This is the front frame of a robot's screen head, and visitors press on the glass in it with up to 10 N. Positions are from the centre of the head's face, depths from its front. The glass, 274 x 182 x 1.5 mm with 6 mm corners, its thickness including its own frame of foam tape, sits flush, 9 mm below centre, with a display of 248 x 166 mm and 4 mm thickness bonded behind it. The head's rear cover has a rim of 292 x 222 mm with 12 mm corners, 12.5 mm deep, and screw seats 14 mm deep at x ±131, y -86, 0 and 86. A camera strip fastens 14 mm deep at x ±58, y 96; its 6 mm lens is at x 0 and its microphones at x ±40 and ±75. No screw may show from in front. Build rate: 1,500 a year.

A thin frame with a large opening must stay flat and survive knocks, so I mould it in PC-ABS, which is tougher than plain ABS.

The outside repeats the cover's 292 x 222 mm and is 12 mm deep, which leaves a 0.5 mm seam. The face is 3.5 mm thick and the side walls 2.5 mm.

The glass lies in a recess 1.5 mm deep, with 0.5 mm of play all round. Under it remains a ledge 2 mm thick. The opening is 251 x 169 mm, just larger than the display, so the glass rests on 11.5 mm at the sides and 6.5 mm above and below. That is room for adhesive tape, and the ledge takes the finger's push.

Eight bosses stand on the back, six for the cover and two for the camera strip, all ending 14 mm deep. They take thread-forming screws from behind, so the front stays clean except for the lens hole, 6.4 mm, and four 1.5 mm microphone holes.

CAD program (FreeCAD, mm):

```python
"""Bezel. The origin lies 146 behind the centre of the head's face; y runs up and z forward, so the front is at z = 146."""

import math
import FreeCAD as App
import Part
from FreeCAD import Vector

THIN_WALL = 2.5
BOSS_D, PILOT_D = 6.4, 2.4  # for thread-forming screws 2.9
HEAD_W, HEAD_H, HEAD_CORNER, HEAD_FACE, BEZEL_DEPTH = 292, 222, 12, 146, 12
BEZEL_T, BEZEL_BOSS = 3.5, 132
GLASS, GLASS_DROP, GLASS_CORNER = (274, 182, 1.5), 9, 6
LCD = (248, 166, 4)
HEAD_SCREWS = [(x, y) for x in (-131, 131) for y in (-86, 0, 86)]
CAMERA_Y, LENS_D, MICS = 96, 6, (-75, -40, 40, 75)
CAMERA_SCREWS = [(-58, CAMERA_Y), (58, CAMERA_Y)]


def slope(angle):
    return math.tan(math.radians(angle))


def rounded_rectangle(w, h, r, centre):
    """The wire of a rectangle with round corners, parallel to XY."""
    x, y = w / 2 - r, h / 2 - r
    up = Vector(0, 0, 1)

    def line(x1, y1, x2, y2):
        return Part.makeLine(centre + Vector(x1, y1, 0), centre + Vector(x2, y2, 0))

    def corner(cx, cy, start):
        return Part.makeCircle(r, centre + Vector(cx, cy, 0), up, start, start + 90)

    return Part.Wire([
        line(-x, -y - r, x, -y - r),
        corner(x, -y, 270),
        line(x + r, -y, x + r, y),
        corner(x, y, 0),
        line(x, y + r, -x, y + r),
        corner(-x, y, 90),
        line(-x - r, y, -x - r, -y),
        corner(-x, -y, 180),
    ])


def rounded_block(w, h, r, depth, centre):
    """A straight block with round corners that rises from the centre of its base."""
    return Part.Face(rounded_rectangle(w, h, r, centre)).extrude(Vector(0, 0, depth))


def drafted_block(w, h, r, depth, centre, draft=2):
    """A block with round corners that narrows as it rises from the centre of its base."""
    inset = depth * slope(draft)
    base = rounded_rectangle(w, h, r, centre)
    top = rounded_rectangle(w - 2 * inset, h - 2 * inset, r - inset, centre + Vector(0, 0, depth))
    return Part.makeLoft([base, top], True, True)


def taper(base, d, length, draft=0.5):
    """A drafted round that starts at the base at diameter d and widens upwards."""
    return Part.makeCone(d / 2, d / 2 + length * slope(draft), length, base)


def pilot(base, depth, d=PILOT_D):
    """The cored hole of a screw boss whose end face is at the base."""
    return taper(base, d, depth, -0.5)


BEZEL_BACK = HEAD_FACE - BEZEL_T

bosses = [Vector(x, y, BEZEL_BOSS) for x, y in HEAD_SCREWS + CAMERA_SCREWS]
rim = Vector(0, 0, HEAD_FACE - BEZEL_DEPTH)

bezel = drafted_block(HEAD_W, HEAD_H, HEAD_CORNER, BEZEL_DEPTH, rim)
front_edges = [e for e in bezel.Edges if e.CenterOfMass.z > HEAD_FACE - 0.01]
bezel = bezel.makeFillet(2, front_edges)

bezel = bezel.cut(drafted_block(
    HEAD_W - 2 * THIN_WALL, HEAD_H - 2 * THIN_WALL, HEAD_CORNER - THIN_WALL, BEZEL_DEPTH - BEZEL_T, rim))
bezel = bezel.cut(rounded_block(
    GLASS[0] + 1, GLASS[1] + 1, GLASS_CORNER + 0.5, GLASS[2], Vector(0, -GLASS_DROP, HEAD_FACE - GLASS[2])))

openings = [rounded_block(LCD[0] + 3, LCD[1] + 3, 2, BEZEL_T, Vector(0, -GLASS_DROP, BEZEL_BACK))]
openings.append(Part.makeCylinder((LENS_D + 0.4) / 2, BEZEL_T, Vector(0, CAMERA_Y, BEZEL_BACK)))
openings += [Part.makeCylinder(1.5 / 2, BEZEL_T, Vector(x, CAMERA_Y, BEZEL_BACK)) for x in MICS]
bezel = bezel.cut(openings)

bezel = bezel.multiFuse([taper(boss, BOSS_D, BEZEL_BACK - BEZEL_BOSS) for boss in bosses]).removeSplitter()
bezel = bezel.cut([pilot(boss, BEZEL_BACK - BEZEL_BOSS) for boss in bosses])

result = bezel
Part.show(result)
```
